- Sets a line-scan camera square to a robot's travel, so that its picture isn't sheared. One per robot, 200 a year.
- Datum: the tops of four bosses on the robot's floor, at x ±25, y ±11; y is the travel.
- Bosses (−25, −11) and (25, 11) are tapped M3. The other two hold 4 mm dowels standing 4 mm high.
- Camera: 29 x 29 mm, 42 mm long along y, 90 g with a 70 g lens in front. Its underside must lie 2 mm below the datum. It has four M3 threads, 4 mm deep, at x ±9, y ±11.
- Between the bosses is a pocket 40 mm wide and 46 mm long, its floor 6.5 mm below the datum. Keep at least 1 mm off it.
- Dry; jolts of three times the weight.

The camera must sit lower than the bosses that carry it, so the part is a plate with a keel hanging between them. I mill it from 6061: at this number a block and two set-ups are enough.

Squareness comes from a channel 29.1 mm wide along the full 36 mm. With 0.1 mm of play the camera can turn 0.16° at most. Channel and dowel holes are cut in one set-up, so they are true to each other. The dowels sit on a diagonal, 55 mm apart, in 4.03 mm holes; the two screws only clamp.

The plate is 62 x 36 mm and 3 mm thick on the bosses. The keel is 36 mm wide and reaches 5 mm below them, which leaves 1.5 mm to the pocket's floor. Its own floor is 3 mm thick: enough to sink four M3 countersunk heads flush from below, and a 6 mm screw then reaches 3 mm into the camera without bottoming.

The part in FreeCAD (millimetres):

```python
"""Camera saddle. Its channel sets the line camera square to the travel; z = 0 is the keel's underside."""

import FreeCAD as App
import Part
from FreeCAD import Vector

CLEAR = {3: 3.4, 4: 4.5, 5: 5.5}
SINK = {3: 6.72, 4: 8.96}  # heads of ISO 10642
DOWEL_D = 4
BOSS_Z = 32
GLUE = 0.1
CAMERA = 29
CAMERA_Z = 44.5
CAMERA_SCREWS = [(x, y) for x in (-9, 9) for y in (-11, 11)]
SADDLE_L, SADDLE_W, SADDLE_KEEL, SADDLE_FLOOR, SADDLE_TOP = 36, 62, 36, 3, 35
SADDLE_Z = CAMERA_Z - CAMERA / 2 - SADDLE_FLOOR
SADDLE_SCREWS, SADDLE_DOWELS, SADDLE_R = [(-25, -11), (25, 11)], [(-25, 11), (25, -11)], 3


def box_on_floor(length, width, height, z=0):
    return Part.makeBox(length, width, height, Vector(-length / 2, -width / 2, z))


def hole(x, y, diameter):
    return Part.makeCylinder(diameter / 2, SADDLE_TOP - SADDLE_Z + 2, Vector(x, y, -1))


plate = box_on_floor(SADDLE_W, SADDLE_L, SADDLE_TOP - BOSS_Z, BOSS_Z - SADDLE_Z)
plate = plate.makeFillet(SADDLE_R, [e for e in plate.Edges if e.BoundBox.ZLength > 1])
keel = box_on_floor(SADDLE_KEEL, SADDLE_L, BOSS_Z - SADDLE_Z)
body = plate.fuse(keel).removeSplitter()

channel = box_on_floor(CAMERA + GLUE, SADDLE_L + 2, CAMERA, SADDLE_FLOOR)
body = body.cut(channel)

cuts = [hole(x, y, CLEAR[3]) for x, y in SADDLE_SCREWS]
cuts += [hole(x, y, DOWEL_D + 0.03) for x, y in SADDLE_DOWELS]
for x, y in CAMERA_SCREWS:
    cuts.append(hole(x, y, CLEAR[3]))
    # 90 degree countersink, open at the underside
    cuts.append(Part.makeCone(SINK[3] / 2, CLEAR[3] / 2, (SINK[3] - CLEAR[3]) / 2, Vector(x, y, 0)))
for tool in cuts:
    body = body.cut(tool)

result = body.removeSplitter()
Part.show(result)
```
